- Holds a toy car's wheel on its shaft and turns with it. The owner pulls the wheel off by hand to clear hair, then pushes it back.
- Positions run outward along the axle from the end of the fixed bearing, which is 5.6 mm across.
- Steel shaft: 3.0 mm, with a flat (2.5 mm across) from 0.2 to 12.2 mm; groove 2.4 mm across from 9.0 to 10.2 mm.
- ABS hub, to be cemented on: rim face at 3.4 mm, mouth 19.2 mm across. Its hollow leaves 6.6 mm round the shaft as far as 10.9 mm. From there to 12.3 mm a blind socket, 3.1 mm across, steadies the wheel on the shaft's tip and stops it from sliding further in.
- Soft tyre: leaves an opening 24 mm across from 1.8 to 3.4 mm.
- Torque 11.7 mN·m, both ways. The wheel must stay on in play.
- Indoor floors, dust and hair. 400,000 a year.

ABS cements well to an ABS hub and is springy enough for a small snap, so disc, sleeve and catch are one moulding.

- The plate is 23.9 mm across and 1.6 mm thick and fills the tyre's opening. A low ring on it centres the hub by its mouth.
- The D-shaped bore fits the shaft over 3 mm. Torque puts about 16 N on half the flat, under 5 MPa on average.
- Two fingers, 6.8 mm long, reach along the shaft, and their barbs drop 0.3 mm into the groove. Thinning from 1.45 to 1.15 mm, they strain about 1.6 % as they spread.
- The barbs' outer ramps stand at 40°, so a firm pull of an estimated 10 to 20 N frees the wheel; that is to be tested.
- The fingers narrow by 3° a side, which lets the mould shut on a slope between them.
- The sleeve stops 0.4 mm short of the bearing.

CAD program (build123d, mm):

```python
"""Wheel disc. Carries the wheel on the shaft's flat. Z runs outward along the axle; the end of the fixed bearing is at z = 19.6."""

import math
from build123d import *

DRAFT = 0.7
FAR = 60  # length of a cut through everything
TYRE_IN = 21.4
DISC_R = 12
HUB_RIM = (12.7, 23)
HUB_WALL = 3.1
SLEEVE_D = 5.6
SLEEVE_X = 20
SHAFT_D = 3
CATCH_D = 2.4
CATCH_TO = 29.8
FINGER_W, FINGER_LEAN, FINGER_ROOT, FINGER_TIP, BARB_FROM, BARB_CREST = 1.9, 3, 1.45, 1.15, 28, (29.2, 29.4)
RUN_PLAY = 0.12


def post(at, d, z0, z1, draft=DRAFT):
    """A round boss or hole, d across at z0, that widens toward z1."""
    tip = Plane((*at, z0), z_dir=(0, 0, z1 - z0))
    if not draft:
        return Solid.make_cylinder(d / 2, abs(z1 - z0), tip)
    return Solid.make_cone(d / 2, d / 2 + abs(z1 - z0) * math.tan(math.radians(draft)), abs(z1 - z0), tip)


def rib(at, size, z0, z1):
    """A rib of that size at z0, that thickens toward z1."""
    with BuildPart() as p:
        with BuildSketch(Plane((*at, z0), (1, 0, 0), (0, 0, z1 - z0))):
            Rectangle(*size)
        extrude(amount=abs(z1 - z0), taper=-DRAFT)
    return p.part


def slab(x, y, z):
    return Solid.make_box(x[1] - x[0], y[1] - y[0], z[1] - z[0], Plane((x[0], y[0], z[0])))


def finger_wedge():
    """The fingers narrow toward their tips, so that the mould shuts on a slope between them."""
    root = FINGER_W / 2 + (CATCH_TO - HUB_RIM[1]) * math.tan(math.radians(DRAFT))
    flank = [(root + (HUB_RIM[1] - x) * math.tan(math.radians(FINGER_LEAN)), x) for x in (SLEEVE_X, CATCH_TO)]
    with BuildPart() as p:
        with BuildSketch(Plane.XZ):
            Polygon(*flank, *[(-half, x) for half, x in flank[::-1]], align=None)
        extrude(amount=DISC_R, both=True)
    return p.part


def disc_bore():
    """Round on one side and flat on the other, like the shaft; it runs on between the fingers."""
    round_side = post((0, 0), SHAFT_D + RUN_PLAY / 2, HUB_RIM[1], SLEEVE_X) & slab((-FAR, 0), (-FAR, FAR), (0, FAR))
    return round_side + (rib((0, 0), (FINGER_W, SHAFT_D + 0.04), CATCH_TO, SLEEVE_X) & finger_wedge())


def disc_fingers():
    """Two fingers whose crescent barbs snap into the shaft's groove; their ramps of 40 degrees let go at a pull of 10 to 20 N, for clearing hair."""
    root, r, barb = HUB_RIM[1], SHAFT_D / 2, (SHAFT_D - CATCH_D) / 2
    inner = lambda x: r + 0.02 + (CATCH_TO - x) * math.tan(math.radians(DRAFT))
    back = inner(root) + FINGER_ROOT
    with BuildPart() as p:
        add(slab((-r, r), (r / 3, r + barb), (BARB_FROM, CATCH_TO)))
        with BuildSketch(Plane.YZ):
            Polygon((-barb, BARB_FROM), (r + barb + 0.04, BARB_FROM), *[(r - barb, x) for x in BARB_CREST], (r + 0.03, CATCH_TO), (-barb, CATCH_TO), align=None)
        revolve(axis=Axis((0, -barb, 0), (0, 0, 1)), mode=Mode.SUBTRACT)
        with BuildSketch(Plane.YZ):
            Polygon((inner(root), root), (back + 0.4, root), (back, root + 0.4), (inner(CATCH_TO) + FINGER_TIP, CATCH_TO), (inner(CATCH_TO), CATCH_TO), align=None)
        extrude(amount=FINGER_W, both=True)
        add(finger_wedge(), mode=Mode.INTERSECT)
    return [p.part, p.part.mirror(Plane.XZ)]


with BuildPart() as p:
    with BuildSketch(Plane.XY.offset(HUB_RIM[1])):
        Circle(DISC_R - 0.05)
    extrude(amount=TYRE_IN - HUB_RIM[1])
    add(post((0, 0), SLEEVE_D, SLEEVE_X, TYRE_IN))
    add(disc_bore(), mode=Mode.SUBTRACT)
    add(disc_fingers())
    # Spigot in the hub's mouth
    with BuildSketch(Plane.XZ):
        mouth = HUB_RIM[0] - HUB_WALL - 0.05
        Polygon((mouth - 2.4, HUB_RIM[1]), (mouth, HUB_RIM[1]), (mouth - 1.2, HUB_RIM[1] + 0.9), (mouth - 2.3, HUB_RIM[1] + 0.9), align=None)
    revolve(axis=Axis.Z)

result = p.part
```
